The flight controller of a spraying drone needs a level seat over the opening in the centre plate through which the power board is serviced.

- Datum: the centre of the machine, on the plate's top face.
- Four M3 standoffs stand at x, y = ±51, their tops 8 mm above that face.
- The controller is 72 mm along x, 50 mm along y and 16 mm high. It weighs 85 g and is held by foam tape.
- Signal leads rise from below at y = ±41, anywhere within 29 mm of the centre line in x, and plug into the controller's long sides.
- The deck must come off with a hand tool to free the opening.
- Landings reach 3 g. The place is under a canopy, but damp.
- One per machine, 100 a year.

Only 2.5 N acts on this seat at 3 g, so its outline is set by the tape and the leads. A flat 2 mm sheet of 6061, laser-cut and anodised, needs no bend and no tooling.

The middle is 74 x 58 mm, a little larger than the controller. Four arms, 12 mm wide, run out on the diagonals to 3.4 mm holes over the standoffs. Between the arms the front and rear stay open. The middle's edge is at y = ±29, and at y = ±41 the arms begin 32.5 mm from the centre line, so the leads, within 29 mm of it, rise clear of both.

A 46 x 30 mm window takes out metal that the tape does not need. It leaves the controller bearing on a border 13 mm wide at its ends and 10 mm along its sides. Four screws release the deck.

The part in OpenSCAD (millimetres):

```openscad
// Controller deck. z = 0 is its underside, on the standoffs' tops, 8 mm above the plate's top face.

$fn = 96;

CLEAR_3 = 3.4;  // clearance hole
PLATE_T = 2;
DECK_L = 74;
DECK_W = 58;
DECK_ARM = 12;
DECK_AT = 51;
DECK_HOLES = [for (x = [-DECK_AT, DECK_AT], y = [-DECK_AT, DECK_AT]) [x, y]];

module arm(turn) {
    rotate(turn)
        hull()
            for (side = [-1, 1])
                translate([side * DECK_AT / cos(45), 0])
                    circle(d = DECK_ARM);
}

module rounded_rectangle(length, width, r) {
    offset(r = r)
        square([length - 2 * r, width - 2 * r], center = true);
}

module outline() {
    difference() {
        // fillets in the inner corners between the arms and the rectangle
        offset(r = -4) offset(delta = 4)
            union() {
                square([DECK_L, DECK_W], center = true);
                for (turn = [-45, 45])
                    arm(turn);
            }
        rounded_rectangle(DECK_L - 28, DECK_W - 28, 6);
        for (p = DECK_HOLES)
            translate(p)
                circle(d = CLEAR_3);
    }
}

linear_extrude(height = PLATE_T)
    outline();
```
